One upright shaft carries the drive of a toy robot down to its wheels and up to a small display, at 120 rpm, and 100,000 are needed a year. Heights are from the floor: a mitre gear with a 2 mm press bore sits from 15 to 23.45, a turret turns about the shaft on a 3.2 bore above that gear, housing bores of 3.15 at 56 and 2.15 at 93 guide it, the driving gear, with a 2 mm press bore, sits from 57.5 to 73.5, and a pinion with a blind bore of 1.58, 5 deep, starts at 95.3. Up to 95 mN m passes from the driving gear to the mitre gear at stall and only about 1 mN m to the pinion; the gears are plastic, go on from the ends, and need positive stops.

Every gear needs a stop, and none may be dragged over a grip meant for another. A stepped shaft gives both. It is thickest in the middle: 2 mm from 15 to 23.45, 3 mm up to 57.5, 2 mm up to 94.8 and 1.6 mm from 95.3 to its end at 100.3.

The mitre gear goes on from below and stops at the lower shoulder. The driving gear comes from above, slides over the 1.6 tip and stops at the upper shoulder. The pinion's blind bore stops on the tip itself.

The thinnest section under full torque is the lower 2 mm end: 16 × 95 / (π × 2³) = 60 MPa in shear, easy for mild steel.

At 100,000 a year the steps are cold-formed from wire, with no chips to pay for. Both ends have 0.3 chamfers to enter the bores. Knurls that grip the hubs are rolled in a later step.

The model, in OpenSCAD:

```openscad
// Main shaft.

$fn = 96;

SHAFT = 2;
SHAFT_BARREL = 3;
SHAFT_TIP = 1.6;
LEAD_IN = 0.3;
WHEEL_D = 24;
AXLE_Z = WHEEL_D / 2;
MAIN_Z = 57.5;
DISC_PINION_Z = 95.3;
MITRE_FACE = [3, 5.5];
MITRE_BACK = 11.45;
TIP_L = 5;

// each shaft as [diameter, from, to]: gears stop on the barrel's shoulders or on the tip, and pass no knurl but their own
MAIN_SHAFT = [
    [SHAFT, AXLE_Z + MITRE_FACE[0], AXLE_Z + MITRE_BACK],
    [SHAFT_BARREL, AXLE_Z + MITRE_BACK, MAIN_Z],
    [SHAFT, MAIN_Z, DISC_PINION_Z - 0.5],
    [SHAFT_TIP, DISC_PINION_Z, DISC_PINION_Z + TIP_L]
];

// The [radius, height] outline of a stepped shaft that is chamfered at both ends.
function shaft_profile(steps) =
    let (
        corners = [for (s = steps) for (z = [s[1], s[2]]) [s[0] / 2, z]],
        last = len(corners) - 1,
        r0 = corners[0][0],
        z0 = corners[0][1],
        r1 = corners[last][0],
        z1 = corners[last][1]
    )
    concat(
        [[0, z0], [r0 - LEAD_IN, z0], [r0, z0 + LEAD_IN]],
        [for (i = [1 : last - 1]) corners[i]],
        [[r1, z1 - LEAD_IN], [r1 - LEAD_IN, z1], [0, z1]]
    );

rotate_extrude()
    polygon(shaft_profile(MAIN_SHAFT));
```
